- Closes the base of the cylinder that raises a demolition arm, joins it to its pivot eye and lets oil in.
- Datum: the pivot pin's axis, with distances along the cylinder.
- Eye: a cross tube of 50.8 mm, 60 mm wide, with a weld flat 23 mm from the datum.
- Fork: two plates 61 mm apart, rounded to 30 mm about the pin. The cylinder swings between them.
- Barrel: 88.9 mm outside, 76.2 mm bore. Its end lies 58 mm from the datum and is bevelled for a full weld.
- Port: M14 x 1.5 from the side, for an elbow.
- Load: 19 MPa at most, which is 87 kN pushing and 65 kN pulling.
- Number: 60 a year.

The barrel is wider than the fork, so the cap needs a neck. It is turned from S355 bar, since it is welded at both ends.

The neck is 38 mm thick and holds the disc 36 mm from the pin, 6 mm clear of the fork's rounded ends. Toward the eye it has a 12 mm bevel. The weld there is a ring from 14 to 38 mm, 980 mm², and bears 65 kN / 980 = 66 MPa when the cylinder pulls.

The disc is 22 mm thick, which leaves 4 mm on each side of the M14 port. A 10 mm hole from the inner face meets that port, so the oil enters on the cylinder's axis. A spigot of 76.0 mm, 3 mm long, centres the barrel and backs the root of its weld.

CAD program (CadQuery, mm):

```python
"""Large cap."""

import cadquery as cq

EYE_FLAT = 23
TUBE, BORE, ROD, NECK = 88.9, 76.2, 38, 36
CAP_L = 22
CAP_SPIGOT = 3
FINE = 1.5
PORT = 14

foot, top, spigot = EYE_FLAT, NECK + CAP_L + CAP_SPIGOT, BORE - 0.2
shoulder = top - CAP_SPIGOT
foot_chamfer = NECK - foot - 1

body = (
    cq.Workplane("XZ")
    .polyline([
        (0, foot),
        (ROD / 2 - foot_chamfer, foot),
        (ROD / 2, foot + foot_chamfer),
        (ROD / 2, NECK),
        (TUBE / 2 - 1.5, NECK),
        (TUBE / 2, NECK + 1.5),
        (TUBE / 2, shoulder - 1.5),
        (TUBE / 2 - 1.5, shoulder),
        (spigot / 2, shoulder),
        (spigot / 2, top - 0.5),
        (spigot / 2 - 0.5, top),
        (0, top),
    ])
    .close()
    .revolve(360, (0, 0, 0), (0, 1, 0))
)

# A blind hole with the drill's point
oilway = (
    cq.Workplane("XZ", origin=(0, 0, top))
    .polyline([(0, 0), (10 / 2, 0), (10 / 2, -16), (0, -16 - 0.3 * 10)])
    .close()
    .revolve(360, (0, 0, 0), (0, 1, 0))
)

drill = PORT - FINE
depth = TUBE / 2 - 3
port = (
    cq.Workplane("XZ", origin=(TUBE / 2, 0, NECK + CAP_L / 2))
    .polyline([
        (0, 0),
        (0, PORT / 2),
        (-13, PORT / 2),
        (-13, drill / 2),
        (-depth, drill / 2),
        (-depth - 0.3 * drill, 0),
    ])
    .close()
    .revolve(360, (0, 0, 0), (1, 0, 0))
)

result = body.cut(oilway).cut(port)
```
